Two motors in each calf of a walking robot move the foot through push rods. This lever joins one motor's output to its rod.

- Datum: the output's axis and flat face, 33 mm across, with six M3 threads on a radius of 11.5 mm, the first at 30° from the lever's direction.
- Rod joint: centre 26 mm from the axis. Its ball is 11 mm wide with a 6 mm bore, and an M6 screw from outside clamps it on the lever's outer face.
- The rod's shank, 7.8 mm across, swings over the lever's outer face. With the lever at its highest, 45° up, the upper motor's rod leans up to 4° toward that face and 3° toward the axis, the lower motor's up to 6° toward the face and 3° away from the axis.
- The lever swings up to 55° from level. Fixed bosses, 7.2 mm across, stand above and below the axis at a radius of 23.7 mm, in the lever's plane.
- Peak load: 25 N m, or 960 N at the rod with the lever level. At the ends of the swing the rod's force reaches 1.9 kN, of which 1.6 kN acts along the lever.
- 16,000 a year.

This is a flat lever, so it is laser-cut from 5 mm C45 plate, then drilled, countersunk and tapped.

The ball's centre is 5.5 mm above the plate, so the rod force twists the arm as well as bending it: 960 x 8 mm = 7.7 N m. Near the tip, where the arm is about 13 mm wide, that makes roughly 90 MPa in shear. At the ends of the swing, 1.6 kN along the arm adds about 260 MPa, and bending in the plate's plane nearly 30. Together that is about 330 MPa, just under C45's yield of about 340, so full torque there must stay rare.

The shank would pass 1.6 mm above the plate if the rod ran parallel to it. But the rod leans in, and with the lever at its highest only about 0.4 mm is left at the edge of the hub end. The six M3 screws are therefore countersunk; the torque alone puts 25 / 0.0115 / 6 = 360 N across each.

The hub end has a radius of 15.5 mm. The tip has 5.5 mm, which leaves 2.5 mm round the M6 thread. Between them the flanks are hollow, R40, clear of the fixed bosses.

The part in CadQuery (millimetres):

```python
"""Ankle crank."""

import math
import cadquery as cq

CLEAR = {2: 2.4, 2.5: 2.9, 3: 3.4, 4: 4.5, 5: 5.5}
SUNK_HEAD = 2.24  # ISO 10642, in diameters

BOLT = 3  # thread of the hub's fixing screws
BOLT_R = 11.5
CRANK = 26
CRANK_THICK = 5
BALL_PIN = 6


def polar(r, degrees, at=(0, 0)):
    return at[0] + r * math.cos(math.radians(degrees)), at[1] + r * math.sin(math.radians(degrees))


CRANK_HUB_R, CRANK_TIP_R, CRANK_FLANK_R = 15.5, 5.5, 40  # the flanks are hollow, for the rod end's shank and the dowel's boss in the calf


def crank_flanks():
    """Where the hollow flank runs into the hub's and the tip's circle, on the +y side."""
    hub, tip = CRANK_HUB_R + CRANK_FLANK_R, CRANK_TIP_R + CRANK_FLANK_R
    centre = (hub ** 2 - tip ** 2 + CRANK ** 2) / (2 * CRANK)
    return polar(CRANK_HUB_R, math.degrees(math.acos(centre / hub))), polar(CRANK_TIP_R, math.degrees(math.acos((centre - CRANK) / tip)), (CRANK, 0))


def make_crank():
    (x0, y0), (x1, y1) = crank_flanks()
    return (
        cq.Workplane("XY")
        .moveTo(x0, y0)
        .threePointArc((-CRANK_HUB_R, 0), (x0, -y0))
        .tangentArcPoint((x1, -y1), relative=False)
        .threePointArc((CRANK + CRANK_TIP_R, 0), (x1, y1))
        .tangentArcPoint((x0, y0), relative=False)
        .close()
        .extrude(CRANK_THICK)
        .faces(">Z")
        .workplane(origin=(0, 0, CRANK_THICK))
        .polarArray(BOLT_R, 30, 360, 6)
        .cskHole(CLEAR[BOLT], round(SUNK_HEAD * BOLT, 2), 90)
        .moveTo(CRANK, 0)
        .hole(BALL_PIN)
    )


result = make_crank()
```
